A toy quadcopter finds walls and floor with five infrared lamps. Each needs a holder that narrows its beam to less than 35° either side and lets no light out sideways or back. One design serves all five places: 500,000 a year.

The lamp has a 3.0 body, 5.2 long with a domed end. An opaque boot, 4.0 across, covers its base from 2 behind to 1 in front. Datum: the holder's back face, on its axis.

Four holders lie in hoods. Each slides forward until a slot 1.55 wide takes whatever holds it: in front a fork with a 6.1 opening, behind two catches 6.5 apart, side walls 8.2 apart. The mouth, 12 from the datum, looks through an arch 6.4 wide.

The fifth points down. It enters a 6.15 bore with keyways 3.3 wide and 8.2 across, then turns onto two ledges. Its mouth stands 5.4 below the belly, and a hard landing may hit it.

The downward holder will be hit, and the catches need something that squeezes past them, so this is a soft black TPE moulding. It is opaque, too.

The outside is 6.2 mm across, a light squeeze in the fork and the bore. Two ears, 7.6 mm across and 1.4 mm thick, sit at the back. They fit the 1.55 mm slot, yield past the catches, and pass the keyways, which makes one shape do for all five.

The lamp is gripped over only 2.5 mm, in a 2.9 mm bore well back from the mouth. The front 4.8 mm is an empty sleeve and can fold in a landing without pushing on the lamp. The lamp's tip lies 4.8 mm behind a 4.2 mm mouth, so light from the tip opens to atan(2.1/4.8) = 24° each side, and light from the far edge of the lamp's dome to about 32°. The rear bore, 4.2 mm, takes the boot. Two pins that meet in the lamp's seat form the whole inside.

The model, in CadQuery:

```python
"""Eye tube."""

import math
import cadquery as cq

DRAFT = 0.6  # degrees, on walls and bosses
EYE_D = 6.2
EYE_L = 12
EAR_SPAN, EAR_W, EAR_T, EYE_SEAT_L, EYE_SQUEEZE = 7.6, 3, 1.4, 2.4, 0.1
LAMP_D = 3
LAMP_AT = 2
LAMP_SEAT_L = 2.5
EYE_BORE = 4.2


def lean(height, angle=DRAFT):
    return abs(height) * math.tan(math.radians(angle))


def turned(profile):
    """A body of revolution about an upright axis, from its (radius, height) corners."""
    return cq.Workplane("XZ").polyline(profile).close().revolve(360, (0, 0), (0, 1))


def make_eye_tube():
    """A soft sleeve that narrows an infrared lamp's beam. It grips the lamp well back from its mouth, which gives way in a landing.
    Its ears are at z = 0, its mouth at the top."""
    r, seat = EYE_D / 2, LAMP_AT + 1
    seat_end = seat + LAMP_SEAT_L
    bore_r, grip_r = EYE_BORE / 2, (LAMP_D - EYE_SQUEEZE) / 2

    tube = turned([(0, 0), (r, 0), (r, EAR_T + EYE_SEAT_L), (r - lean(EYE_L - EAR_T - EYE_SEAT_L), EYE_L - 0.3), (r - 0.35, EYE_L), (0, EYE_L)])
    ears = (
        cq.Workplane("XY")
        .placeSketch(cq.Sketch().rect(EAR_SPAN, EAR_W).vertices().fillet(0.5))
        .extrude(EAR_T, taper=DRAFT)
    )
    bore = turned([
        (0, 0),
        (bore_r, 0),
        (bore_r - lean(seat), seat),
        (grip_r, seat),
        (grip_r, seat_end),
        (bore_r - lean(EYE_L - seat_end), seat_end),
        (bore_r, EYE_L),
        (0, EYE_L),
    ])
    return tube.union(ears).cut(bore)


result = make_eye_tube()
```
